This part joins the two front casters to the welded steel chassis of a 140 kg indoor robot. We need 300 a year.

Datum: x from the centre line, f forward from the drive axle, z from the floor.

- Casters: tops at z 150, four M8 bolts each from below, on 60 (x) by 80 (f), centred at x ±150, f 305.
- Chassis walls, 4 mm steel, stand on it: outer faces x ±145 and f 340, corners cut by 50. The side walls also butt against it at f 222.
- Skirt, M5 from above: (±221, 237), (±80, 384).
- Dock bracket, M5 from below: (±9, 372).
- Power board on top, M3 screws from below: x 0 and ±93, at f 232 and 306.

Each side also needs a lifting point for a 12 mm jack pin, outside the walls. One may carry 700 N. The skirt's inside is at x ±249. Floors are mopped.

The plate has to take caster bolts, carry the walls and be lifted outside them. I cut it from 8 mm S235 by laser: it welds to the chassis and is powder coated with it.

Eight millimetres gives the M8 bolts a full-depth thread of six pitches, so no nuts are needed inside the chassis. The caster centres lie only 14 mm outside the faces of the cut corners, so their vertical load bends the plate little.

The jack holes govern. At x 190 they are 45 mm outside the wall: 700 N × 45 mm = 31.5 N m. A 60 mm wide strip has a section modulus of 640 mm³, which gives 49 MPa.

The jack holes are cut at 13 mm, because a powder coat of 0.08 mm would close a 12 mm hole to about 11.8 mm, and the 12 mm pin wouldn't enter. Coated, they measure about 12.8 mm, which gives the pin 0.8 mm of play.

The body is 400 × 178 mm. Only a 30 mm deep strip runs out to 472 mm, to reach the outer skirt screws. The M5 holes are tapped; the board's six holes are 3.4 mm clearance. Outer corners have a 12 mm radius.

CAD program (CadQuery, mm):

```python
"""Front plate. Forward is -y, so y = -f; z = 0 is its underside, 150 above the floor."""

import cadquery as cq

SIDES = (1, -1)  # the robot's left (+x), then its right
CLEAR = {3: 3.4, 4: 4.5, 5: 5.5, 6: 6.6, 8: 9, 10: 11}  # ISO 273, medium
CASTER_X = 150
CASTER_Y = 305
CASTER_HOLES = (60, 80)  # EN 12532 top plate
PLATE_T, PLATE_X, PLATE_Y0, PLATE_Y1 = 8, 200, 222, 400
SKIRT_BOSSES, EAR_W = [(221, 237), (80, 384)], 30  # screwed from above
JACK_AT, JACK_HOLE = (190, 238), 13  # one jacking point on each side, for a jack's 12 mm pin after powder coating
DOCK_FEET = [(-9, -372), (9, -372)]
POWER_BOARD_Y = -270
POWER_BOARD_HOLES = [(x, y) for x in (-93, 0, 93) for y in (-36, 38)]


def corners(dx, dy, x=0, y=0):
    """A rectangular hole pattern; a span of 0 gives a pair."""
    return sorted({(x + a * dx / 2, y + b * dy / 2) for a in SIDES for b in SIDES})


def pad(w, h, t, r, y):
    return (
        cq.Workplane("XY", origin=(0, y, 0))
        .box(w, h, t, centered=(True, True, False))
        .edges("|Z")
        .fillet(r)
    )


POWER_BOARD_FEET = [(x, y + POWER_BOARD_Y) for x, y in POWER_BOARD_HOLES]

plate = pad(2 * PLATE_X, PLATE_Y1 - PLATE_Y0, PLATE_T, 12, -(PLATE_Y0 + PLATE_Y1) / 2)
ears = pad(2 * SKIRT_BOSSES[0][0] + EAR_W, EAR_W, PLATE_T, 12, -SKIRT_BOSSES[0][1])

result = (
    plate.union(ears)
    .faces(">Z")
    .workplane(origin=(0, 0, 0))
    .pushPoints([at for side in SIDES for at in corners(*CASTER_HOLES, side * CASTER_X, -CASTER_Y)])
    .hole(8)
    .pushPoints([(side * x, -y) for x, y in SKIRT_BOSSES for side in SIDES])
    .hole(5)
    .pushPoints(corners(2 * JACK_AT[0], 0, 0, -JACK_AT[1]))
    .hole(JACK_HOLE)
    .pushPoints(POWER_BOARD_FEET)
    .hole(CLEAR[3])
    .pushPoints(DOCK_FEET)
    .hole(5)
)
```
